We need the sliding catch that holds a surge-protector pole on its rail. Datum is the middle of the rail's front face, y to the rear, z up, in mm.

The rail's lower lip ends at z = -17.5 and is 1 thick. Pushing the pole on must drive the catch down; a spring returns it behind the lip.

The housing guides it in grooves 14.3 wide, from y = 0 to 3.1 and z = -23.5 to -45. Between them a slot 8.4 wide is open to the rear, at y = 5. Near the exit the channel widens to 19.8, then closes to 14.8 at two nibs from z = -44.5 to -45. The catch enters from the rail side and must not fall out.

The spring, 3.2 x 14, stands on a post 2.6 wide and 3 high at z = -35.5, centred at y = 1.9.

A screwdriver, slanting under a bar that ends at z = -50, draws the catch 3 down with up to 100 N. It must stay drawn until pushed back. Yearly need: 80,000.

Sliding and repeated snapping call for a slippery, springy plastic, so this is an acetal moulding.

A ramp on the head lets the rail's lip push the latch down; the catch then reaches 1.6 mm up behind it. Wings 14 mm wide run in the grooves and end in two arms, 1.6 mm thick and 13 mm long to their barbs. Entering the grooves bends each arm 0.95 mm at a bump 10.5 mm from its root, a strain of 1.5 x 1.6 x 0.95 / 10.5² = 2.1% if the arm is free. Its tip, 5 mm further on, would swing 1.63 mm but meets the tab after 1.4 mm; forcing the bump the last 0.13 mm raises the strain to about 2.5%, which acetal bears in a single fitting. The barbs then catch below the housing. When the latch is drawn, the bumps pass the nibs and park it.

The tab reaches z = -54, below the bar, with a 5.6 x 3.6 mm eye for the blade. The web under the eye is 4.2 mm high, but only 1.3 mm thick where the spring's groove runs. A tab that ended at z = -52 would leave it 2.2 mm high, and 100 N in its middle would give at least (100 x 5.6 / 8) / 1.05 mm³ = 67 MPa, about acetal's yield. At 4.2 mm the web, even with its ends free to turn, sees (100 x 5.6 / 4) / 3.82 mm³ = 37 MPa, little over half the yield.

The part in CadQuery (millimetres):

```python
"""Latch."""

from math import radians, tan
import cadquery as cq

HEIGHT = 90
BACK = 5
DRAFT = 0.5
PLAY = 0.2
FIT = 0.1
LAND = 0.5
RECESS = 35.4
LIP_SLOT = 1.2
REACH = 1.8
MOUTH_Z = 20.5
LATCH_W = 8
WING_W = 14
WING_T = 2.6
LATCH_Y = 0.3
LATCH_HEAD = 4
LATCH_END, EYE_Z, LATCH_EYE = -54, -48, (5.6, 3.6)  # the tab reaches below the bar; its eye takes a slanted blade, the web under it 100 N
ARM_W, ARM_L, ARM_BARB, ARM_TIP = 1.6, 13, 1.1, 2.5
DETENT_Z = -42.5
DETENT_ANGLE = 55
SPRING_D = 3.2
POST_Z = -35.5
LATCH_SPRING_L = 14


def at_y(y):
    """Sketch plane (x, z) that extrudes to the front."""
    return cq.Workplane("XZ", origin=(0, y, 0))


def drafted(y, z, width, height):
    """A rectangular cutter from y to the front, widening by the draft."""
    growth = 2 * BACK * tan(radians(DRAFT))
    return (
        at_y(y).center(0, z).rect(width, height)
        .workplane(offset=BACK).rect(width + growth, height + growth)
        .loft()
    )


seat, bottom, edge = -RECESS / 2, -HEIGHT / 2, WING_W / 2

# Head: the rail's lip runs up its ramp; it is low, so that a small tilt brings the housing's fixed upper hook behind the rail
head = (
    cq.Workplane("YZ")
    .polyline([(LATCH_Y, -MOUTH_Z), (BACK, -MOUTH_Z), (LATCH_HEAD, seat - REACH), (LATCH_HEAD, seat + FIT),
               (LIP_SLOT + LAND, seat + REACH), (LIP_SLOT, seat + REACH), (LIP_SLOT, seat), (LATCH_Y, seat)])
    .close()
    .extrude(edge, both=True)
)
tab = (
    at_y(BACK)
    .center(0, (LATCH_END - MOUTH_Z) / 2)
    .rect(LATCH_W, -MOUTH_Z - LATCH_END)
    .extrude(BACK - LATCH_Y)
)

# Wings, ending in arms: their barbs catch under the housing at rest, their detents when the latch is drawn
wings = (
    at_y(LATCH_Y + WING_T)
    .polyline([(0, -MOUTH_Z), (0, bottom + ARM_L), (edge - ARM_W, bottom + ARM_L), (edge - ARM_W, bottom - ARM_TIP),
               (edge, bottom - ARM_TIP), (edge + ARM_BARB, bottom - LAND), (edge + ARM_BARB, bottom),
               (edge, bottom), (edge, DETENT_Z - ARM_BARB), (edge + ARM_BARB, DETENT_Z),
               (edge, DETENT_Z + ARM_BARB / tan(radians(DETENT_ANGLE))), (edge, -MOUTH_Z)])
    .close()
    .extrude(WING_T)
    .mirror("YZ", union=True)
)

# Groove for spring and post, and the eye for a screwdriver
groove_start, groove_end = LATCH_END - 1, POST_Z + LATCH_SPRING_L
groove = drafted(LATCH_Y + SPRING_D + PLAY, (groove_start + groove_end) / 2,
                 SPRING_D + 2 * PLAY, groove_end - groove_start)
eye = drafted(BACK, EYE_Z, *LATCH_EYE)

result = head.union(tab).union(wings).cut(groove).cut(eye)
```
